- Closes the round opening at the elbow end of a camera robot's hollow lower arm. Through it a fitter tightens the bolts of the elbow's reducer.
- Opening: 188 diameter in a flat milled face.
- Threads in that face: six M5, 12 deep, on a 210 circle, the first 30° off the arm's long axis.
- Sealing: dust, fog fluid and splashes must stay out (IP54).
- Load: none but handling; the arm swings at 180°/s.
- Taken off only for service.
- 25 a year.

Sealing decides this disc. It is 228 across, so it laps the face by 20 all round, and the 210 screw circle runs near the middle of that band: 11 from the opening and 9 from the rim. Liquid gasket fills the joint, which saves a groove in the casting and a cut gasket.

The six screws stand 105 apart. A 3 mm plate bridges that without lifting between them, and it takes M5 × 10 button screws with 7 of thread.

It is 6061 aluminium, laser-cut and painted with the arm. The cutter makes the outline and the 5.5 holes in one pass, so there is nothing left to machine. A domed or pressed lid would add tooling and no function, as nothing inside stands proud of the face.

CAD program (CadQuery, mm):

```python
"""Elbow cover."""

import math
import cadquery as cq

CLEAR = {3: 3.4, 4: 4.5, 5: 5.5, 6: 6.6, 8: 9, 10: 11, 12: 13.5, 16: 17.5, 20: 22}
HUB_3 = dict(mouth=94)
HUB_COVER_T = 3


def polar(r, angle):
    return r * math.cos(math.radians(angle)), r * math.sin(math.radians(angle))


def ring(pattern):
    """The points of a bolt circle (count, diameter); the first lies half a step from x."""
    count, pcd = pattern
    return [polar(pcd / 2, 180 / count + 360 / count * k) for k in range(count)]


def hub_screws(hub):
    return ring((6, 2 * hub["mouth"] + 22))


def hub_cover(hub):  # it goes on with liquid gasket
    return (
        cq.Workplane("XY")
        .circle((2 * hub["mouth"] + 40) / 2)
        .pushPoints(hub_screws(hub))
        .circle(CLEAR[5] / 2)
        .extrude(HUB_COVER_T)
    )


result = hub_cover(HUB_3)
```
